- Turns a servo's motion into the push and pull that sets a robot's forearm angle.
- The forearm must copy the crank's angle exactly. Its tail has a 36 mm lever, and the push rod is as long as the upper arm.
- Servo side: a one-armed horn, 7 mm hub, one 2.2 mm tapping screw 13 mm from the shaft.
- Rod side: an M3 screw, fixed in the rod, turns in the crank.
- Stall torque 0.18 N m. The rod meets the crank at anything from 25° to 150°.
- On the side away from the rod, keep within 14 mm of the shaft to clear a wall.
- 1,000 a year; dry classroom.

For the forearm to copy the crank, the two levers must be equal, so the pin sits 36 mm from the shaft. Its hole is drilled to 3.15 mm, since play here becomes play in the arm.

A flat piece of 3 mm acrylic, laser-cut, is enough. The stalled servo pushes with 0.18 / 0.036 = 5 N across the crank. The highest bending is at the horn screw: 5 N x 23 mm on a section 8 mm wide with a 2.4 mm hole, or 115 / 31 = 3.7 MPa.

Round the shaft the crank widens to 13 mm, because the 7.1 mm hub bore would leave next to nothing of an 8 mm bar. This way a 2.95 mm ring remains. A short tail ends 11 mm behind the shaft, inside the 14 mm allowed.

The part in CadQuery (millimetres):

```python
"""Crank."""

import cadquery as cq

T = 3  # black extruded acrylic
PIVOT = 3.15
HORN_HUB = 7
HORN_SCREW_AT = 13
HORN_FREE = 2.4
HORN_BORE = HORN_HUB + 0.1  # drilled
CRANK, CRANK_TAIL, CRANK_HUB_R = 36, 7, 6.5
ROD_R = 4


crank = (
    cq.Workplane("XY")
    .pushPoints([((CRANK - CRANK_TAIL) / 2, 0)])
    .slot2D(CRANK + CRANK_TAIL + 2 * ROD_R, 2 * ROD_R)
    .extrude(T)
    .union(cq.Workplane("XY").circle(CRANK_HUB_R).extrude(T))
    .faces(">Z")
    .workplane(origin=(0, 0, 0))
    .hole(HORN_BORE)
    .pushPoints([(HORN_SCREW_AT, 0)])
    .hole(HORN_FREE)
    .pushPoints([(CRANK, 0)])
    .hole(PIVOT)
)

result = crank
```
